At each end of a transfer cart a removable panel meets a fixed corner skirt, with a 2 mm upright gap between them. Behind that gap we need a post that closes it, holds the fixed skirt's edge and takes the panel's two M8 screws; 240 are needed a year. Take the gap's centre and the floor as datum, with plus toward the corner. The screws are at −18 mm, at heights of 105 and 465. The post stands on a sill whose top is at 90, against the flat backs of both skins. The skins fold over at the top, and their inside bend starts at 588. A lamp on the panel's back has a flange 16 mm thick that reaches to −3 mm between heights 305 and 401, and it must come away with the panel. Loads are knocks and the screws' pull.

One flat plate can back both skins, so the post is laser-cut from 10 mm S235 and needs no fold. The thickness gives the M8 screws 10 mm of thread without nuts, which nobody could reach behind a closed panel. The threads are cut after welding, so that they match the panel.

It reaches 37 mm behind the panel and 49 mm behind the fixed skirt, enough for the screws on one side and a weld on the other. It runs from the sill at 90 up to 585, 3 mm short of the skins' bend.

A notch from 296 to 410 clears the lamp's flange by 9 mm above and below and by 5 mm at its end. For that height the gap has no backing, but 48 mm of post remains behind the fixed skirt. The notch's inner corners have R5.

The part in CadQuery (millimetres):

```python
"""Seam post. Backs the seam between a corner skirt and the end skirt; the notch clears the lamp's flange.

x is measured from the cart's middle, so the gap's centre is at x = 750; y is the height above the floor.
"""

import cadquery as cq

LAMP_Z = 353
SEAM_X, SEAM_GAP, END_SCREW_X, END_SCREW_ZS = 750, 2, 732, (105, 465)
PLATE_T, FRAME_Z = 10, 90
SEAM_POST_XS, SEAM_POST_TOP, LAMP_NOTCH_H = (712, 800), 585, 114

SEAM_POST_TAPS = [(END_SCREW_X, z) for z in END_SCREW_ZS]

(inner, outer), back = SEAM_POST_XS, SEAM_X + SEAM_GAP
low, high = LAMP_Z - LAMP_NOTCH_H / 2, LAMP_Z + LAMP_NOTCH_H / 2
post = (
    cq.Workplane("XY")
    .polyline([(inner, FRAME_Z), (outer, FRAME_Z), (outer, SEAM_POST_TOP), (inner, SEAM_POST_TOP),
               (inner, high), (back, high), (back, low), (inner, low)])
    .close()
    .extrude(PLATE_T)
    # the notch's two inside corners
    .edges("|Z and (not <X) and (not >X)")
    .fillet(5)
    .faces(">Z")
    .workplane(origin=(0, 0, 0))
    .pushPoints(SEAM_POST_TAPS)
    .hole(8)
)

result = post
```
